Closes the right flank of a guided vehicle, as seen by someone who stands in front and faces it. One person takes it off often, to empty dust trays. 40 a year.

Lengths from the vehicle's front face, heights from the floor, depths inward from the cover's outer face, all mm. The neighbouring covers end at 160 and begin again at 1,743. The bumper's top is at 145, and the guards above start at 567.

Inside, a steel ledge has its top at 563 and starts 10 deep. It has 6 mm holes, 19 deep, at 450 and 1,550. A deck foot covers the ledge up to 279. The frame's top is at 160. Posts 60 wide stand 10 deep, centred at 190 and 590. A bracket with an M8 thread touches the cover's inside at 1,160, 230 high.

People lean on it: 150 N.

It has to be light and quick to remove, so it hangs and needs only one screw. The sheet is 1.5 mm DC01, laser-cut and folded top and bottom, about 8 kg at 1,577 long. That leaves 3 mm seams at both ends.

The top edge folds in 27 mm and rests on the ledge. Two 5 mm holes in this lip take clinched studs that drop into the ledge's holes, so the cover is lifted slightly and pulled away. A 12 mm hole lower down takes a wing screw, wide enough for the bracket's welding tolerance.

The bottom edge folds in 18 mm, just above the frame. With the lip, it keeps the long sheet from bowing when someone leans on it. This hem is cut away from the cover's front end to 225 at the first post and from 555 to 625 at the second, and the lip is left off up to 285 to clear the deck foot. Cut edges are broken 0.3 mm for the hands that hold it.

The model, in FreeCAD:

```python
"""Right cover, the left one's mirror image: x points outward from the outer face, y from the vehicle's front face to the rear, z up from the floor."""

import FreeCAD as App
import Part
from FreeCAD import Vector

WIDTH = 1460
HALF = WIDTH / 2
SKIRT_Z = 162
CABINET_D = 160
REAR_SEAM = 1740
SEAM = 3
EDGE_BREAK = 0.3  # large sheets that hands meet are brushed before they are folded and coated; with edge=0 a sheet is as the laser leaves it
SIDE_T, SIDE_LIP, HEM = 1.5, 27, 18
FASTENER_Y, FASTENER_Z = 1160, 230
CROSS_Y = (590, 1490)
POST = 60
POST_Y = (CABINET_D + POST / 2, CROSS_Y[0], 1845)
DECK_Z = 563
PIN_X = 711
PIN_Y = (450, 1550)
PIN_D = 5
STEP_Y = 227
FOOT_W = 52
WIDE = {4: 5.5, 5: 6.6, 6: 8, 8: 12}  # holes that take up the tolerance of a weldment or a fold
X = Vector(1, 0, 0)


def cut_edges(sheet):
    """The edges of a sheet's outline and cut-outs, on both faces and round its bends."""
    bend = 2 * SIDE_T  # outside radius
    bend_z = (SKIRT_Z + bend, DECK_Z + SIDE_T - bend)
    rims = []
    for e in sheet.Edges:
        c = e.CenterOfMass
        across_sheet = abs(e.Length - SIDE_T) < 1e-3
        bend_line = abs(c.x - bend) < 1e-3 or any(abs(c.z - z) < 1e-3 for z in bend_z)
        if not (e.isClosed() or across_sheet or bend_line):
            rims.append(e)
    return rims


def make_left_cover(edge=EDGE_BREAK):
    """The origin lies on the floor under the outer face; x points inward."""
    front, lip, top = CABINET_D + SEAM, STEP_Y + FOOT_W + 6, DECK_Z + SIDE_T
    length = REAR_SEAM - front
    section = [(SIDE_LIP, top), (0, top), (0, SKIRT_Z), (HEM, SKIRT_Z),
               (HEM, SKIRT_Z + SIDE_T), (SIDE_T, SKIRT_Z + SIDE_T), (SIDE_T, DECK_Z), (SIDE_LIP, DECK_Z)]
    points = [Vector(x, front, z) for x, z in section]
    cover = Part.Face(Part.makePolygon(points + points[:1])).extrude(Vector(0, length, 0))
    # outside and inside of the bends
    for x, r in ((0, 2 * SIDE_T), (SIDE_T, SIDE_T)):
        corners = [e for e in cover.Edges
                   if abs(e.Length - length) < 1e-3 and abs(e.CenterOfMass.x - x) < 1e-3]
        cover = cover.makeFillet(r, corners)

    cuts = [Part.makeBox(3 * SIDE_LIP, lip, 10, Vector(-1.5 * SIDE_LIP, 0, top - 2.5 * SIDE_T))]  # clears the deck rail
    for y in POST_Y[:2]:
        cuts.append(Part.makeBox(3 * HEM, POST + 10, 10,
                                 Vector(-1.5 * HEM, y - POST / 2 - 5, SKIRT_Z + 2.5 * SIDE_T - 10)))  # clears the posts
    for y in PIN_Y:
        cuts.append(Part.makeCylinder(PIN_D / 2, 10, Vector(HALF - PIN_X, y, top - 5)))
    cuts.append(Part.makeCylinder(WIDE[8] / 2, 10, Vector(-5, FASTENER_Y, FASTENER_Z), X))
    for tool in cuts:
        cover = cover.cut(tool)
    if edge:
        cover = cover.makeChamfer(edge, cut_edges(cover))
    return cover


edge = EDGE_BREAK

result = make_left_cover(edge).mirror(Vector(0, 0, 0), X)
Part.show(result)
```
